Our hexacopter lands on two 10 mm aluminium skids, on anything from gravel to a car roof. This part is the soft pad near each end of a skid.

Along the skid, measured from the leg's axis, the leg fitting ends at 17 mm and a rubber end cap begins at 90 mm. The fitting reaches 7.5 mm below the skid's axis and must not touch flat ground. The pad's outer end is also what keeps the craft from nosing over, so it should reach at least 70 mm from the leg.

If the craft comes down nose first, two pads share its 59 N, about 30 N each. The pad must stay put without glue and be replaceable by hand once the end cap is off. Use is dry and outdoors. Quantity: 1,200 a year.

A soft pad that slips over a round skid is a length of foam tube, cut from extruded stock, with no mould to pay for.

The outside is 20 mm. That puts the skid's axis 10 mm above the ground and leaves 2.5 mm under the leg fitting before the foam gives. The bore is 9.5 mm on a 10 mm skid, so the foam grips by its own stretch and still pushes off by hand.

At 56 mm long, and starting 18 mm from the leg, the pad reaches 74 mm. That meets the 70 mm asked and leaves about 16 mm before the end cap. Three round grooves of 1 mm radius, 13 mm apart, are turned into the outside. How far the foam sinks under 30 N is to be tried on samples.

The model, in build123d:

```python
"""End sleeve, along z from the end nearer the leg, which lies 18 mm from the leg's axis."""

from build123d import *

FOAM_D = 20
END_FOAM = 56
FOAM_RIB, FOAM_GROOVE_R = 13, 1
SOFT_BORE = 9.5  # of foam sleeves and rubber caps, before they are pushed on


def foam_grooves(length):
    count = round(length / FOAM_RIB) - 1
    return [length / 2 + (n - (count - 1) / 2) * FOAM_RIB for n in range(count)]


length = END_FOAM

with BuildPart() as sleeve:
    with BuildSketch(Plane.XZ):
        with Locations((SOFT_BORE / 2, 0)):
            Rectangle((FOAM_D - SOFT_BORE) / 2, length, align=Align.MIN)
        with Locations(*[(FOAM_D / 2, z) for z in foam_grooves(length)]):
            Circle(FOAM_GROOVE_R, mode=Mode.SUBTRACT)
    revolve(axis=Axis.Z)

result = sleeve.part
```
